A robot's drive motor has a speed encoder on its tail. This part is the outward half of the housing round them; it meets the other half on a plane through the spindle. Lengths run from the can's end face, heights from the spindle.

- Motor can: 20.4 mm across with flats at height 7.7, running back from the end face. The gearbox neck ends at -17.6.
- Encoder board: from 0 to 1.6, 15.2 wide at the spindle and narrowing evenly to a tab 13.6 wide at height 15.2. Solder pins stand out behind it.
- Spinning magnet: 12 mm across, from 3.2 to 6.2.
- Six-way socket: from 1.6 to 6.1, 13.9 wide, its mouth at height 16.6. Pupils plug in from outside.
- One 2.2 mm tapping screw comes through the other half at 9.2 and reaches 7.1 mm past the joint plane.
- The motor warms up and needs air.
- 20,000 a year.

The sizes inside are all given, so the cap follows them with a thin shell. It is moulded in ABS and opens at the joint plane, which leaves no undercut on the inside.

A half drum of 11.7 mm radius fits the can with 0.05 mm of play, and its flat roof keeps the cap from turning. A smaller drum of 9.3 mm radius covers the tail and leaves 2 mm round the magnet.

Over these stands a box 17.2 mm wide and 16.7 mm high for the board's tab. Its roof has a slot of 14.06 x 5.4 mm, so the socket's mouth ends level with the roof and the slot steadies it when a plug goes in. The box's rear wall is open where the solder pins stand out. Between heights 7.3 and 8.5 plain side walls would overlap the board's sides by up to 0.04 mm, so both walls have a recess 0.2 mm deep beside the board, from the joint plane up to height 12. This leaves the board at least 0.12 mm of room on each side, and the walls 1.1 mm thick there.

The screw boss is 4.4 mm across with a 1.82 mm pilot hole, and clears the magnet by about 0.7 mm. Two vents and a larger opening over the can let heat out.

CAD program (CadQuery, mm):

```python
"""Outer cap. The spindle is the x axis, with the can's end face at x = 51; z is the height over the joint plane."""

import math
import cadquery as cq

DRAFT = 1
CAN_D = 20.4
CAN_FLAT = 15.4
CAN_END = 51
CAP_REAR, CAP_STEP, CAP_FRONT, CAP_WALL = 33.5, 56, 63.5, 1.3
CAP_R, CAP_NOSE_R, CAP_FLAT = 11.7, 9.3, 10
CAP_BOX_REAR, CAP_BOX_W, CAP_BOX_H = 49.3, 17.2, 16.7
CAP_PIP_X = 53.5
CAP_PIP_Y = CAP_R - 0.8
CAP_PIP_D = 2.2
CAP_SCREW_X, CAP_BOSS_D = 60.2, 4.4
PCB = 1.6


def pad(x0, x1, y0, y1, z, height, taper=0):
    """Extrudes a rectangle from the level z, up or down, narrowing by the taper."""
    return (
        cq.Workplane("XY", origin=((x0 + x1) / 2, (y0 + y1) / 2, z))
        .rect(x1 - x0, y1 - y0)
        .extrude(height, taper=taper)
    )


def pins(places, diameter, z, height, taper):
    """Round bosses or holes from the level z, up or down, narrowing by the taper."""
    cone = cq.Solid.makeCone(
        diameter / 2,
        diameter / 2 - lean(abs(height), taper),
        abs(height),
        cq.Vector(0, 0, 0),
        cq.Vector(0, 0, math.copysign(1, height)),
    )
    return cq.Workplane("XY", origin=(0, 0, z)).pushPoints(places).eachpoint(cone)


def lean(height, angle=DRAFT):
    return height * math.tan(math.radians(angle))


def barrel(radius, x0, x1, height):
    """Half a drum along x on z = 0, with a flat top and drafted ends."""
    return (
        cq.Workplane("YZ", origin=(x0 - 1, 0, 0))
        .moveTo(-radius, 0)
        .threePointArc((0, radius), (radius, 0))
        .close()
        .extrude(x1 - x0 + 2)
        .intersect(pad(x0, x1, -radius - 1, radius + 1, 0, height, DRAFT))
    )


def cap_room():
    half = CAP_BOX_W / 2 - CAP_WALL + 0.2
    return (
        barrel(CAN_D / 2 + 0.05, CAP_REAR - 3, CAP_STEP - CAP_WALL, CAN_FLAT / 2 + 0.05)
        .union(barrel(CAP_NOSE_R - CAP_WALL, CAN_END + 2, CAP_FRONT - CAP_WALL, CAN_FLAT / 2 + 0.05))
        .union(pad(CAP_BOX_REAR + CAP_WALL, CAP_FRONT - CAP_WALL, CAP_WALL - CAP_BOX_W / 2, CAP_BOX_W / 2 - CAP_WALL, 0, CAP_BOX_H - CAP_WALL, DRAFT))
        .union(pad(CAP_BOX_REAR + CAP_WALL, CAN_END + PCB + 0.4, -half, half, 0, 12, DRAFT))  # recesses beside the encoder board
    )


def cap_window():
    """Clears the socket's pins behind the encoder board."""
    return pad(CAP_BOX_REAR - 0.2, CAN_END + 0.2, -6.5, 6.5, 0, CAP_FLAT + 3, 0.5)


pips = [(CAP_PIP_X, side * CAP_PIP_Y) for side in (-1, 1)]       # pips beside the seam
part = (
    barrel(CAP_R, CAP_REAR, CAP_STEP, CAP_FLAT)
    .union(barrel(CAP_NOSE_R, CAN_END + 2, CAP_FRONT, CAP_FLAT))
    .union(pad(CAP_BOX_REAR, CAP_FRONT, -CAP_BOX_W / 2, CAP_BOX_W / 2, 0, CAP_BOX_H, DRAFT))
    .union(pins(pips, CAP_PIP_D, 0, 2.5, DRAFT))
    .union(pins(pips, CAP_PIP_D - 2 * lean(2.5), 2.5, 0.6, 45))
)

boss = pins([(CAP_SCREW_X, 0)], CAP_BOSS_D + 2 * lean(CAP_BOX_H, 0.5), CAP_BOX_H, -CAP_BOX_H, 0.5)  # screw boss
part = part.cut(cap_room().cut(boss))

for y in (-3.4, 3.4):                                                # vents over the motor
    part = part.cut(pad(36.5, 39.5, y - 1.2, y + 1.2, CAN_FLAT / 2, 3))
part = part.cut(pad(43, 48, -4, 4, CAN_FLAT / 2, CAP_FLAT - CAN_FLAT / 2))

result = (
    part
    .cut(pad(CAN_END + PCB - 0.2, CAN_END + PCB + 5.2, -7.03, 7.03, CAP_BOX_H, -CAP_WALL))
    .cut(cap_window())
    .cut(pins([(CAP_SCREW_X, 0)], 1.82, 0, CAP_BOX_H - CAP_WALL, 0.5))
)
```
